Inside a square boom tube runs a coiled antenna lead, and its fixed end needs an anchor at the tube's root. Design that anchor.

The tube is drawn aluminium, 25 mm square outside, with a 1.5 mm wall and nearly sharp inside corners. Datum is its root end and its axis. A cross notch, 10 mm long and 4.6 mm high, runs through both side walls from the root end, centred 7 mm above the axis; a fixed 4 mm pin enters it each time the boom is plugged in, and must find it free.

The lead is 2 mm thick, and the SMA plug on its end must pass through the anchor. A split rubber bush grips it: 8 mm long for a 10 mm hole, with a flange 12 mm across and 1.5 mm thick on the coil's side. The lead should leave 3 mm below the axis. Up to 20 mm of the tube's length is free.

Water that gets into the boom must be able to run out. Outdoors, -40 to +55 °C, 80 a year.

The only load is the pull of a coiled lead, so plastic will do. With 80 a year and an odd outline, sintering PA12 saves a mould, and the piece is bonded in.

It is 21.8 mm wide, which leaves 0.2 mm in the tube's 22 mm bore. It fills the lower part only and ends 4.7 mm above the axis, level with the notch's lower edge. The pin therefore passes over it.

Its corners have a 5 mm radius, while the tube's are nearly sharp. The gaps left there let water out past the plug.

The 10 mm hole lies 3 mm below the axis, with 2.7 mm of material above and 2.9 mm below. A length of 12 mm takes the whole 8 mm rubber bush. Its flange bears on the inner end when the lead is tugged from outside; the coil's light pull is held by the bush's grip in the hole. A lead-in at the hole helps to press the bush home.

The model, in build123d:

```python
"""Boom plug."""

from functools import cache
from build123d import *

TUBE_SEAT = 0.2
LEAD = 0.3  # lead-in at the hole; the inner end's edges have twice as much
BOOM_W = 25
BOOM_WALL = 1.5
NOTCH_Z = 7
NOTCH_W = 4.6
BOOM_PLUG_L = 12
BOOM_LEAD_Z = -3
DOWN = (Align.CENTER, Align.CENTER, Align.MAX)
CUT = Mode.SUBTRACT


def spot(x, y, z, way=(0, 0, 1)):
    """A place on a face; its z axis points out of the work."""
    return Plane((x, y, z), z_dir=way).location


def drill(places, d, depth):
    with Locations(*places):
        Cylinder(d / 2, depth, align=DOWN, mode=CUT)


def bore(places, d, depth):
    """A seat with a lead-in."""
    drill(places, d, depth)
    with Locations(*places):
        Cone(d / 2 - LEAD, d / 2 + LEAD, 2 * LEAD, align=DOWN, mode=CUT)


C = 2 * LEAD
SLIDER_BORE = 10  # passes an SMA plug
PLUG_GRIP = spot(BOOM_PLUG_L, 0, BOOM_LEAD_Z, (1, 0, 0))


@cache
def make_boom_plug():
    """Bonded into the outer boom's root, under the notch; it holds the lead's fixed end, and water passes its corners."""
    wide = BOOM_W - 2 * BOOM_WALL - TUBE_SEAT
    with BuildPart() as plug:
        with BuildSketch(Plane.YZ):
            with Locations((0, -wide / 2)):
                RectangleRounded(wide, (wide - NOTCH_W) / 2 + NOTCH_Z, 5, align=(Align.CENTER, Align.MIN))
        extrude(amount=BOOM_PLUG_L)
        chamfer(plug.faces().sort_by(Axis.X)[-1].edges(), C)
        bore([PLUG_GRIP], SLIDER_BORE, BOOM_PLUG_L)
    return plug.part


result = make_boom_plug()
```
